- Turning body of one half of a pool robot's scrubbing roller, about 85 rpm, always under water.
- Distances run along the roller's axis from the robot's centreline, in mm.
- From 3 to 113.5 it carries a stretchy finned sleeve, which it must turn. The sleeve's bore widens outward from 44.8 to 47.2. Three evenly spaced grooves along the bore take keys; they are about 1 deep and widen outward from 2 to 4.7.
- From 115 to 133.5 it carries a foam ring, 58 bore and 82 outside, held by stretch.
- At the inner end a bearing plug presses in: spigot 42 diameter, 8 long.
- At the outer end a gear drives it through a drafted hexagon that reaches in to 117.5, 11.4 across flats there and 12.0 at 140.8. A 3.5 × 16 screw along the axis holds the gear.
- The gear's bearing begins at 141; nothing may reach it.
- A jammed roller sees 1.5 N m.
- Two per robot, 100,000 a year.

Everything lies round one axis, so the core is a tube that draws off a long steel core. ABS is enough for the load and moulds accurately at this length.

The outside grows from 45.8 to 48.2 mm toward the outer end. That is draft for the tool, and it lets the sleeve go on from the thin end. Three keys, about 1 mm proud, turn the sleeve: 1.5 N m at 23.5 mm is 64 N, or 21 N a key.

A flange 66 mm across parts the sleeve from the foam. The foam's seat is 61 mm, so the ring stretches by 5 % and grips without glue. The seat is hollow from outside to avoid a thick lump.

A hub ends at 140.8. Its hexagon socket, 23 mm deep, spreads the torque along the gear's shank, and a 2.8 mm pilot beyond it takes the screw.

CAD program (CadQuery, mm):

```python
"""Brush core."""

from math import cos, radians, tan
import cadquery as cq

WALL = 2.5
DRAFT = tan(radians(0.7))
PILOT = 2.8
BOSS = 7.6


def turned(profile):
    """A round body from its (r, z) outline."""
    return cq.Workplane("XZ").polyline(profile).close().revolve(360, (0, 0), (0, 1))


def post(root, tip, d):
    """A drafted boss, d across at its tip."""
    return turned([(0, root), (d / 2 + abs(tip - root) * DRAFT, root), (d / 2, tip), (0, tip)])


def cored(mouth, floor, d):
    """A drafted hole, d across at its mouth."""
    return post(mouth, floor, d - 2 * abs(mouth - floor) * DRAFT)


SKIN_IN = 3
SKIN_OUT = 113.5
RING_IN = 115
RING_OUT = 133.5
RING_BORE = 30
CORE_R = 23
CORE_END = 140.8
HEX = 11.4
CORE_WEB = RING_IN + WALL


def hexagon_socket(flats, root, tip):
    """A drafted hexagon, flats across at its tip."""
    wide = flats + 2 * abs(root - tip) * DRAFT
    return (
        cq.Workplane("XY", origin=(0, 0, tip))
        .polygon(6, flats / cos(radians(30)))
        .workplane(offset=root - tip)
        .polygon(6, wide / cos(radians(30)))
        .loft(ruled=True)
    )


def core_tube():
    """The core's tube with the three keys that turn the finned sleeve."""
    tube = turned([(0, SKIN_IN), (CORE_R - 0.1, SKIN_IN), (CORE_R + 1.1, SKIN_OUT), (0, SKIN_OUT)])
    length, thick = 1.9, 2
    growth = 2 * (SKIN_OUT - SKIN_IN) * DRAFT
    key = (
        cq.Workplane("XY", origin=(CORE_R - 1 + length / 2, 0, SKIN_IN))
        .rect(length, thick)
        .workplane(offset=SKIN_OUT - SKIN_IN)
        .rect(length + growth, thick + growth)
        .loft(ruled=True)
    )
    for k in range(3):
        tube = tube.union(key.rotate((0, 0, 0), (0, 0, 1), 120 * k))
    return tube


ring = turned([
    (0, SKIN_OUT), (RING_BORE + 3, SKIN_OUT), (RING_BORE + 3, RING_IN), (RING_BORE + 0.5, RING_IN),
    (RING_BORE + 0.3, RING_OUT + 1), (RING_BORE - 2, RING_OUT + 1),
    (RING_BORE - 2.2, CORE_WEB - 1), (9.5, CORE_WEB - 1), (9.2, CORE_END), (0, CORE_END),
])
ring = ring.edges(cq.selectors.RadiusNthSelector(-3)).fillet(0.8)  # the ring's outer top edge

core = (
    core_tube()
    .union(ring)
    .cut(turned([(0, SKIN_IN), (CORE_R - 2, SKIN_IN), (CORE_R - 3.1, SKIN_OUT + 0.5), (0, SKIN_OUT + 0.5)]))
    .union(post(SKIN_OUT + 1, CORE_WEB - 15, BOSS))
    .cut(hexagon_socket(HEX + 0.15, CORE_END + 1, CORE_WEB))
    .cut(cored(CORE_WEB, CORE_WEB - 15, PILOT))
    .cut(turned([(2.3, CORE_WEB), (2.4, CORE_WEB - 0.3), (5.2, CORE_WEB - 0.3), (5.3, CORE_WEB)]))  # clears the gear's gate
)

result = core
```
